- Main vessel of a sealed helium-neon laser tube; it also guides the front end of the bore rod.
- Datum: tube axis, and the joint to the rear glass part at z = 0. That part's rim is borosilicate, 36 mm outside with a 2 mm wall.
- Rod: borosilicate, 12.06 mm across, 127 mm long, 1.4 mm bore, front end at z 97. It is fixed at its far end, runs up to 90 K warmer than the glass round it, and must be free to lengthen.
- In front of the rod: a 12 mm mirror to z 100, then a spring 6 mm long when fitted.
- A flat window, 16 mm across, closes the front. Its reflections must not return down the bore.
- A cathode sleeve 60 mm long lines the wall, between z 24 and 84.
- A magnet with a 38 mm bore surrounds the vessel up to z 78.
- Pressure: 4 mbar inside, 1 bar outside. Bake: 200 °C.
- Quantity: 2,000 a year.

The wide rear must match the 36 mm rim it is fused to, and the front must fit a 12 mm rod, so the vessel is a bulb that narrows to a neck. Borosilicate 3.3 matches both neighbours. It is formed from tube on a glass lathe, annealed and ground.

The bulb keeps its 2 mm wall and clears the magnet by 1 mm all round. Outside pressure puts 0.1 × 18 / 2 = 0.9 MPa of hoop compression in it. The shoulder at z 88 has radii of 2 and 4 mm, so the wall turns without a sharp corner.

The neck is 16 mm outside and ground to 12.1 mm. It guides the rod's last 7.6 mm with 0.04 mm of play, and lets it grow 127 × 3.3×10⁻⁶ × 90 = 0.04 mm without loading the glass.

The mouth is ground 1° off square. The window then reflects light 2° off the axis, while the bore accepts only about 1.4 / 127, or 0.6°.

The model, in OpenSCAD:

```openscad
// Envelope. The joint to the rear glass part is at z = -38 here; add 38 to get the brief's z.

$fn = 96;

BULB_R = 18;
NECK_R = 8;
GLASS = 2;
NECK_BORE = 12.1;
SHOULDER = 50;
SHOULDER_R = 4;
SEAM = -38;
MOUTH = 68;
MOUTH_TILT = 1;  // so that the window's reflections miss the cavity
eps = 0.1;

// [r, z] or [r, z, fillet radius]
ENVELOPE_OUTER = [
    [BULB_R, SEAM],
    [BULB_R, SHOULDER, SHOULDER_R],
    [NECK_R, SHOULDER, 2],
    [NECK_R, MOUTH + 0.3]
];
ENVELOPE_INNER = [
    [BULB_R - GLASS, SEAM],
    [BULB_R - GLASS, SHOULDER - GLASS, 2],
    [NECK_R - GLASS, SHOULDER - GLASS, 4],
    [NECK_R - GLASS, MOUTH + 0.3]
];

function point(c) = [c[0], c[1]];
function toward(a, b) = (b - a) / norm(b - a);

// arc across the square corner p, from the side along u to the side along v
function fillet(p, u, v, radius) =
    let (steps = $fn / 4)
    [for (i = [0 : steps])
        let (t = 90 * i / steps)
        p + radius * (u * (1 - sin(t)) + v * (1 - cos(t)))];

module blown_glass(outer, inner) {
    corners = concat(outer, [for (i = [len(inner) - 1 : -1 : 0]) inner[i]]);
    n = len(corners);
    rotate_extrude()
        polygon([
            for (i = [0 : n - 1])
                let (
                    c = corners[i],
                    p = point(c),
                    u = toward(p, point(corners[(i + n - 1) % n])),
                    v = toward(p, point(corners[(i + 1) % n]))
                )
                each (len(c) == 3 ? fillet(p, u, v, c[2]) : [p])
        ]);
}

module envelope() {
    difference() {
        blown_glass(ENVELOPE_OUTER, ENVELOPE_INNER);

        translate([0, 0, SEAM - eps])
            cylinder(d = NECK_BORE, h = MOUTH - SEAM + 1);

        // tilted mouth face
        translate([0, 0, MOUTH + 0.05])
            rotate([MOUTH_TILT, 0, 0])
                translate([-BULB_R, -BULB_R, 0])
                    cube([2 * BULB_R, 2 * BULB_R, 2]);
    }
}

envelope();
```
